Between shoulder and elbow of a hosed-down 120 kg robot; 500 a year. x is forward, y across, z up, from the shoulder axis in the robot's mid-plane.

- Shoulder reducer: seat at y −40, pilot 316, eighteen M12 on 346; it reaches to y −164.
- Elbow reducer: axis at z 1,150, seat at y −55, pilot 236, sixteen M10 on 258; it reaches to y −144.
- Balance cylinder: its eye, 45 wide with washers chosen to suit, sits at x −200, y −255 on a 40 mm pin and pulls 47 kN.
- Shoulder buffers meet the part at radius 208, y −72, at −75° and 105° from forward; elbow buffers at radius 162, y −113, at 171°.
- Drive torque: 15,000 N m at the shoulder, 8,000 at the elbow. The load hangs in the mid-plane.
- A 40 mm cable bundle runs from shoulder to elbow.
- The column stands behind the shoulder, out to about y −130 where the lever swings past it.
- Zero gauges on the column and the forearm each push a pin into a notch in this part: at radius 222, y −54 about the shoulder and at radius 142, y −80 about the elbow, both at −75° from forward.

Both reducers sit on one side, so the beam runs well outside the mid-plane where the load hangs. With the arm level, that offset twists it. A closed box resists twist best, and it also gives the cables a way inside.

I cast it in ductile iron with a sand core. The inner and outer walls are 12 mm, the front and back ones 13 to 18 mm, and the section is about 220 mm deep across y near the middle. Plate would need long welds and a stress relief, and aluminium is less than half as stiff.

A drum and a hub carry the two pilots, with 4 mm left beyond each reducer's last part. An opening about 240 mm wide at the elbow lets the cables out over a rounded edge.

The lever is cast on. Its fork is 46 mm wide and stays as cast, since the washers are chosen to suit. The outer cheek is 22 mm thick, so half the pull presses 23.5 kN / (40 × 22) = 27 MPa on the pin's bore. Lugs on the drum and a finger on the hub meet the buffers.

CAD program (FreeCAD, mm):

```python
"""Link arm."""

import math
import FreeCAD as App
import Part
from FreeCAD import Vector

LINK_LENGTH = 1150
X = Vector(1, 0, 0)
Y = Vector(0, 1, 0)
Z = Vector(0, 0, 1)
OUT = Vector(0, -1, 0)
STOCK = 2
LEAD_IN = 0.5  # chamfer on seats
SEAL_LEAD = 1.2  # on the radius, at 30 degrees, where an O-ring enters a bore
SLIP = 0.03
PITCH = {3: 0.5, 4: 0.7, 5: 0.8, 6: 1, 8: 1.25, 10: 1.5, 12: 1.75, 16: 2, 20: 2.5}
CLEAR = {3: 3.4, 4: 4.5, 5: 5.5, 6: 6.6, 8: 9, 10: 11, 12: 13.5, 16: 17.5, 20: 22, 24: 26}


class Seat:
    def __init__(self, at, axis, d, high, hole=0, kind="face", span=None):
        self.at, self.axis, self.d, self.high = Vector(at), axis, d, high
        self.hole, self.kind, self.span = hole, kind, span


class Hole:
    def __init__(self, at, along, d, depth, pitch=0):
        self.at, self.along, self.d, self.depth, self.pitch = Vector(at), along, d, depth, pitch


def facing(at, z, x=None):
    """A place whose z points along z."""
    z = Vector(z).normalize()
    if x is None:
        x = Y if abs(z.x) > 0.9 else X - z * z.x
    return App.Placement(Vector(at), App.Rotation(x, z.cross(x), z, "ZXY"))


def about_y(angle, z=0):
    """A place at height z, turned about y."""
    return App.Placement(Vector(0, 0, z), App.Rotation(Y, angle))


def polar(r, angle):
    return r * math.cos(math.radians(angle)), r * math.sin(math.radians(angle))


def evenly(count, start=0):
    return tuple(start + 360 * k / count for k in range(count))


def circle_of(place, r, angles):
    """Points on a pitch circle about the z of a place."""
    return [place.multVec(Vector(*polar(r, a), 0)) for a in angles]


def rod(r, a, b):
    a, b = Vector(a), Vector(b)
    return Part.makeCylinder(r, (b - a).Length, a, b - a)


def cone(r0, r1, a, b):
    a, b = Vector(a), Vector(b)
    return Part.makeCone(r0, r1, (b - a).Length, a, b - a)


def line(a, b):
    return Part.LineSegment(a, b).toShape()


def arc(a, b, c):
    return Part.Arc(a, b, c).toShape()


def loft(wires):
    return Part.makeLoft(wires, True, False, False, 8)


def outline(corners, place=App.Placement()):
    """A closed outline through corners (u, v) or (u, v, radius), in the x-y plane of a place."""
    points, spans = [Vector(c[0], c[1], 0) for c in corners], []
    for k, p in enumerate(points):
        r = corners[k][2] if len(corners[k]) > 2 else 0
        if not r:
            spans.append([place.multVec(p)])
            continue
        a = (points[k - 1] - p).normalize()
        b = (points[(k + 1) % len(points)] - p).normalize()
        half = a.getAngle(b) / 2
        span = (p + a * (r / math.tan(half)), p + (a + b).normalize() * (r / math.sin(half) - r), p + b * (r / math.tan(half)))
        spans.append([place.multVec(q) for q in span])
    edges = []
    for span, following in zip(spans, spans[1:] + spans[:1]):
        if len(span) > 1:
            edges.append(arc(*span))
        if (span[-1] - following[0]).Length > 1e-6:
            edges.append(line(span[-1], following[0]))
    return Part.Wire(edges)


def rectangle(u0, u1, v0, v1, r=0):
    return [(u0, v0, r), (u1, v0, r), (u1, v1, r), (u0, v1, r)]


def prism(corners, place, high):
    return Part.Face(outline(corners, place)).extrude(place.Rotation.multVec(Z) * high)


def spun(corners, place):
    """The solid of a half section (r, z), turned about the z of a place."""
    section = outline(corners, place * App.Placement(Vector(), App.Rotation(X, 90)))
    return Part.Face(section).revolve(place.Base, place.Rotation.multVec(Z), 360)


def side_view(y, z=0):
    """The plane at y in which (u, v) are x and z; it faces -y."""
    return facing((0, y, z), OUT, X)


def belt_line(circles, place):
    """The outline round circles (u, v, r), taken anticlockwise."""
    ways = []
    for (u0, v0, r0), (u1, v1, r1) in zip(circles, circles[1:] + circles[:1]):
        ways.append(math.degrees(math.atan2(v1 - v0, u1 - u0) - math.acos((r0 - r1) / math.hypot(u1 - u0, v1 - v0))))

    def rim(c, angle):
        return place.multVec(Vector(c[0], c[1], 0) + Vector(*polar(c[2], angle), 0))

    edges = []
    for k, c in enumerate(circles):
        a, b = ways[k - 1], ways[k - 1] + (ways[k] - ways[k - 1]) % 360
        edges += [arc(rim(c, a), rim(c, (a + b) / 2), rim(c, b)), line(rim(c, b), rim(circles[(k + 1) % len(circles)], b))]
    return Part.Wire(edges)


def oblong(at, axis, d, high, span=None):
    if span is None:
        return rod(d / 2, at, at + axis * high)
    half = span.Length / 2 + d / 2
    return prism(rectangle(-half, half, -d / 2, d / 2, d / 2), facing(at, axis, Vector(span).normalize()), high)


def cored(seats):
    """What the mould leaves free of the larger seats: all but the allowance."""
    cuts = []
    for s in seats:
        if s.d > 32:
            floor = -STOCK if s.hole == s.d else STOCK
            cuts.append(oblong(s.at + s.axis * floor, s.axis, s.d - 2 * STOCK, s.high + STOCK + 1 - floor, s.span))
    return cuts


def lead_in(kind):
    """How wide and how deep the chamfer of a seat is."""
    return (SEAL_LEAD, SEAL_LEAD * math.sqrt(3)) if kind == "seal" else (LEAD_IN, LEAD_IN)


def milled(seats):
    cuts = []
    for s in seats:
        r, top, (wide, deep) = s.d / 2, s.high + STOCK + 1, lead_in(s.kind)
        mouth = [(0, 0), (r, 0), (r, s.high - deep), (r + wide, s.high), (r + wide, top), (0, top)]
        cuts.append(spun(mouth, facing(s.at, s.axis)) if s.kind in ("fit", "seal") else oblong(s.at, s.axis, s.d, top, s.span))
    return cuts


def tapped(points, along, d, depth):
    return [Hole(p, along, d, depth, PITCH[d]) for p in points]


def plain(points, along, d, depth):
    return [Hole(p, along, d, depth) for p in points]


def tap_drill(hole):
    return round(hole.d - hole.pitch + 0.01, 1) if hole.d <= 13 else round((hole.d - hole.pitch) * 4) / 4


def drilled(holes):
    cuts = []
    for h in holes:
        r, core, end = h.d / 2, tap_drill(h) / 2, h.depth + 3 * h.pitch
        if h.pitch:
            section = [(0, -0.1), (r, -0.1), (r, h.depth), (core, h.depth), (core, end), (0, end + 0.6 * core)]
        else:
            section = [(0, -0.1), (r, -0.1), (r, end), (0, end + 0.6 * r)]
        cuts.append(spun(section, facing(h.at, h.along)))
    return cuts


def even(rows, count):
    """Rows at even steps, on curves that pass through the given ones and never overshoot them."""
    steps = [math.hypot(b[0] - a[0], max(abs(v - u) for u, v in zip(a[1:], b[1:]))) for a, b in zip(rows, rows[1:])]
    rates = [[(v - u) / h for u, v in zip(a, b)] for a, b, h in zip(rows, rows[1:], steps)]
    slopes = [rates[0], *([2 * p * q / (p + q) if p * q > 0 else 0 for p, q in zip(a, b)] for a, b in zip(rates, rates[1:])), rates[-1]]
    out = []
    for i in range(count):
        s, k = i * sum(steps) / (count - 1), 0
        while k < len(steps) - 1 and s > steps[k]:
            s, k = s - steps[k], k + 1
        t, h = s / steps[k], steps[k]
        out.append([(1 + 2 * t) * (1 - t) ** 2 * a + t * (1 - t) ** 2 * h * p + t * t * (3 - 2 * t) * b + t * t * (t - 1) * h * q for a, b, p, q in zip(rows[k], rows[k + 1], slopes[k], slopes[k + 1])])
    return out


def zero_notch(place, r, y):
    return Hole(place.multVec(Vector(r, y, 0)), place.Rotation.multVec(X) * -1, 6, 1)


A2_GEAR = dict(case=158, rim=173, rim_angles=evenly(18, 10), flange_z=(17, 42))
A3_GEAR = dict(case=118, rim=129, rim_angles=evenly(16, 11.25), flange_z=(15, 35))
PLUG_D = 18
PLUG_PITCH = 1.5
CHEEK_FACE = 2
PIN_D = 40
LINK_LUGS, LUG_R, LUG_HALF, LUG_Y = (-75, 105), 222, 18, (-100, -46)  # on the link arm's drum: they meet the buffers, and the first has the zero notch
A2_GAUGE_Y = -54
LINK_WALL, LINK_EDGE, LINK_CROWN = 12, 13, 1000
HEAD_R, HEAD_Z = 162, 1162
LEVER, FORK_Y = 200, (-278, -232)
HEAD_FLARE = (14, 16)  # the front and the back leave the head at these angles
LINK_FOOT = [(116, 170, 380), (190, -14, 90), (186, -89, 24), (-60, -40, 600), (-271, -76, 58), (-273, 18, 62), (-139, 158, 150)]  # x, z, radius: front, lip, lever, back
LINK_WAIST = (462, 400)  # from the crown to where the front and the back turn
LINK_FACES = [(-130, -321, -105), (160, -332, -105), (300, -344, -107), (450, -356, -120), (620, -356, -142), (780, -345, -156), (900, -324, -140), (1010, -293, -126), (1150, -236, -125), (1345, -168, -125)]  # z, outer y, inner y
DRUM_R, SHOULDER_FACE = 190, CHEEK_FACE - A2_GEAR["flange_z"][1]
ARM_FACE = -20  # y of the elbow reducer's carrier
ELBOW_FACE, ELBOW_HUB_R, ELBOW_FLOOR = ARM_FACE - A3_GEAR["flange_z"][1], 141, -161
ELBOW_OPENING = [(0, HEAD_Z, 121), (-8, 1018, 34)]
GROOVE_X, GROOVE_HALF, GROOVE_DEEP = -14, 46, 9
LINK_PADS = [(0, -340, 148), (0, -342, 852)]
LINK_BOSSES = [(x, -364, z) for x in (-86, 70) for z in (442, 600)]
FINGER_ANGLE, FINGER_R, FINGER_HALF, FINGER_Y = 171, 178, 15, -103  # on the elbow's hub: it meets the elbow buffers
A3_MARK, A3_GAUGE_Y = 75, -80  # mastered with the arm square to the link arm
HEAD_BOSS = (-78, -191, 1284)
CLAMP_POST, LINK_CLAMPS = 63, [Vector(-72, -165, 250), Vector(-8, -199, 900)]  # hold the harness inside
LEVER_SEAT, PIN_SCREW_R, PIN_SCREW_ANGLES = -300, (11, 31), (35, 215)  # into the pin, and into the lever
LINK_PLUGS = [(Vector(-70, -186, -76), OUT), (Vector(-DRUM_R - 2, -125, 0), X * -1), *[(Vector(x, ELBOW_FLOOR - 1, LINK_LENGTH + z), OUT) for x, z in ((-62, 30), (84, 4))]]  # drain and filler of the shoulder reducer (A2) and of the elbow reducer (A3)
LINK_EARTH = Vector(-20, -184, -88)
LINK_SEATS = [
    Seat((0, SHOULDER_FACE, 0), Y, 2 * DRUM_R + 8, 1, 2 * A2_GEAR["case"] - 10),
    Seat((0, SHOULDER_FACE - 22, 0), Y, 2 * A2_GEAR["case"], 22, 2 * A2_GEAR["case"], "seal"),
    Seat((0, ELBOW_FACE, LINK_LENGTH), Y, 2 * ELBOW_HUB_R + 8, 1, 2 * A3_GEAR["case"] - 10),
    Seat((0, ELBOW_FACE - 18, LINK_LENGTH), Y, 2 * A3_GEAR["case"], 18, 2 * A3_GEAR["case"], "seal"),
    Seat((-LEVER, LEVER_SEAT, 0), OUT, 90, 16, 30, "bore"),
    Seat((-LEVER, FORK_Y[1] + 30, 0), OUT, PIN_D + SLIP, FORK_Y[1] + 30 - LEVER_SEAT, 0, "fit"),
    *[Seat(p, OUT, 50, 1, 0, "face", X * 104) for p in LINK_PADS],
    *[Seat(p, OUT, 32, 1) for p in LINK_BOSSES],
    *[Seat(p, OUT, 36, 1) for p, _ in LINK_PLUGS[2:]],
]
LINK_HOLES = [
    *tapped(circle_of(side_view(SHOULDER_FACE), A2_GEAR["rim"], A2_GEAR["rim_angles"]), OUT, 12, 24),
    *tapped(circle_of(side_view(ELBOW_FACE, LINK_LENGTH), A3_GEAR["rim"], A3_GEAR["rim_angles"]), OUT, 10, 20),
    *tapped(circle_of(facing((-LEVER, LEVER_SEAT, 0), OUT, X), PIN_SCREW_R[1], PIN_SCREW_ANGLES), Y, 8, 14),
    *tapped([Vector(p) + X * x for p in LINK_PADS for x in (-15, 15)], Y, 8, 12),
    *tapped(LINK_BOSSES, Y, 12, 16),
    *tapped([LINK_EARTH], Y, 6, 10),
    *[Hole(p, out * -1, PLUG_D, 28, PLUG_PITCH) for p, out in LINK_PLUGS],
    *plain([c + Y * CLAMP_POST for c in LINK_CLAMPS], OUT, CLEAR[6], CLAMP_POST),
    zero_notch(about_y(-LINK_LUGS[0]), LUG_R, A2_GAUGE_Y),
    zero_notch(about_y(A3_MARK, LINK_LENGTH), ELBOW_HUB_R + 1, A3_GAUGE_Y),
]


def link_faces(wall=0):
    """All that lies between the crowned outer face and the inner one."""
    wires, half = [], 300
    for z, outer, inner in even(LINK_FACES, 16):
        outer, inner = outer + wall * 1.05, inner - wall
        drop = min(half**2 / (2 * LINK_CROWN), 0.6 * (inner - outer))
        a, b, c, d = Vector(-half, outer + drop, z), Vector(half, outer + drop, z), Vector(half, inner, z), Vector(-half, inner, z)
        wires.append(Part.Wire([arc(a, Vector(0, outer, z), b), line(b, c), line(c, d), line(d, a)]))
    return loft(wires)


def link_beam():
    """The link arm's flowing body, with its edges rounded."""
    crowns, top = [HEAD_R / math.tan(math.radians(45 - flare / 2)) for flare in HEAD_FLARE], HEAD_Z + HEAD_R
    front, back = [(crown - polar(t, flare)[1], top - polar(t, flare)[0]) for crown, t, flare in zip(crowns, LINK_WAIST, HEAD_FLARE)]
    corners = [(-back[0], back[1], 800), (-crowns[1], top, HEAD_R), (crowns[0], top, HEAD_R), (*front, 900), *LINK_FOOT]
    beam = prism(corners, side_view(0), 400).common(link_faces()).Solids[0]
    edges = [e for e in beam.Edges if abs((e.Vertexes[0].Point - e.Vertexes[-1].Point).normalize().y) < 0.95]
    return beam.makeFillet(LINK_EDGE, edges)


def link_room():
    corners = [(-112, -120), (-124, 200, 300), (-90, 925, 600), (-116, 1030, 15), (120, 1030, 15), (82, 876, 500), (103, 168, 380), (172, -14, 60), (168, -120)]
    return prism(corners, side_view(0), 400).common(link_faces(LINK_WALL))


def groove(wall):
    rows = even(LINK_FACES[:7], 10)
    wires = []
    for z, y in [row[:2] for row in rows[:-1]] + [(850, -334)]:
        centre = Vector(GROOVE_X, y - 30 + GROOVE_DEEP * min(1, (880 - z) / 200), z)
        ellipse = Part.Ellipse(centre, GROOVE_HALF + 12 + wall, 30 + wall)
        wires.append(Part.Wire([ellipse.toShape()]))
    return loft(wires)


def relief(wall):
    return prism([(-300, -120), (wall - 120, -120), (wall - 120, 100), (wall - 150, 190), (-300, 190)], side_view(-90), 105 + wall)


def link_casting():
    drum_at, hub_at = side_view(0), side_view(0, LINK_LENGTH)
    drum = spun([(0, -SHOULDER_FACE - STOCK), (DRUM_R, -SHOULDER_FACE - STOCK), (DRUM_R, 150, 40), (130, 184, 60), (0, 184)], drum_at)
    hub = spun([(0, -ELBOW_FACE - STOCK), (ELBOW_HUB_R, -ELBOW_FACE - STOCK), (ELBOW_HUB_R + 3, 138), (106, -ELBOW_FLOOR, 40), (0, -ELBOW_FLOOR)], hub_at)
    gusset = loft([outline(rectangle(x0, x1, -130, y, 12), App.Placement(Vector(0, 0, z), App.Rotation())) for z, x0, x1, y in ((110, -62, 128, -46), (205, -52, 108, -58), (290, -42, 100, -88), (400, -30, 92, -104))])
    bosses = [cone(13, 27, Vector(p) - Y * STOCK, Vector(p) + Y * 30) for p in LINK_BOSSES]
    pads = [loft([outline(rectangle(-a, a, z - b, z + b, 8), side_view(y + down)) for a, b, down in ((66, 17, -STOCK), (74, 25, 22))]) for _, y, z in LINK_PADS]
    lugs = [prism(rectangle(DRUM_R - 15, LUG_R, -LUG_HALF, LUG_HALF, 5), about_y(-a) * side_view(LUG_Y[1]), LUG_Y[1] - LUG_Y[0]) for a in LINK_LUGS]
    finger = prism(rectangle(ELBOW_HUB_R - 6, FINGER_R, -FINGER_HALF, FINGER_HALF, 4), about_y(-FINGER_ANGLE, LINK_LENGTH) * side_view(FINGER_Y), 38)
    posts = [cone(12, 15, c, c + Y * CLAMP_POST) for c in LINK_CLAMPS]
    opening = Part.Face(belt_line(ELBOW_OPENING, side_view(ELBOW_FLOOR + 19))).extrude(Y * -200)

    link = link_beam().cut(opening)
    rim = [e for e in link.Edges if all(abs(v.X) < 105 and 990 < v.Z < 1100 and v.Y < ELBOW_FLOOR for v in e.Vertexes)]
    link = link.makeFillet(6, rim)  # the harness leaves over this edge
    link = link.cut(groove(0))
    link = link.cut(relief(0))  # the lever stands clear of the column
    link = link.fuse([drum, hub, finger, *lugs])
    link = link.fuse(gusset)
    link = link.fuse([*bosses, *pads, cone(7, 12, HEAD_BOSS, Vector(HEAD_BOSS) + Y * 12)])
    link = link.cut(link_room().cut([drum, hub, relief(LINK_WALL), groove(LINK_WALL), *bosses, *pads]))  # the wall follows the groove
    link = link.fuse(posts)
    fork = [(-LEVER + x, z) for x, z in (polar(150, 100), polar(150, 160), polar(150, 230), polar(130, 310))]
    link = link.cut([prism([*fork, (-LEVER + 30, 0)], side_view(FORK_Y[1]), FORK_Y[1] - FORK_Y[0]), rod(50, (-LEVER, FORK_Y[0], 0), (-LEVER, FORK_Y[1], 0))])
    link = link.fuse([cone(15, 18, p + out * (STOCK * (k > 1)), p - out * 15) for k, (p, out) in enumerate(LINK_PLUGS)])
    case = A2_GEAR["case"]
    link = link.cut(spun([(0, 60), (case + 3, 60), (case + 10, 95), (case + 10, 146, 25), (125, 168, 30), (0, 168)], drum_at))
    case = A3_GEAR["case"]
    link = link.cut(spun([(0, 71), (case + 2, 71), (case + 2, 136, 8), (102, 148, 20), (0, 148)], hub_at))
    return link.cut(cored([s for s in LINK_SEATS if s.kind != "face"]))


casting = link_casting()
piece = casting.cut(milled(LINK_SEATS))
piece = piece.cut(drilled(LINK_HOLES))

result = piece.removeSplitter()
Part.show(result)
```
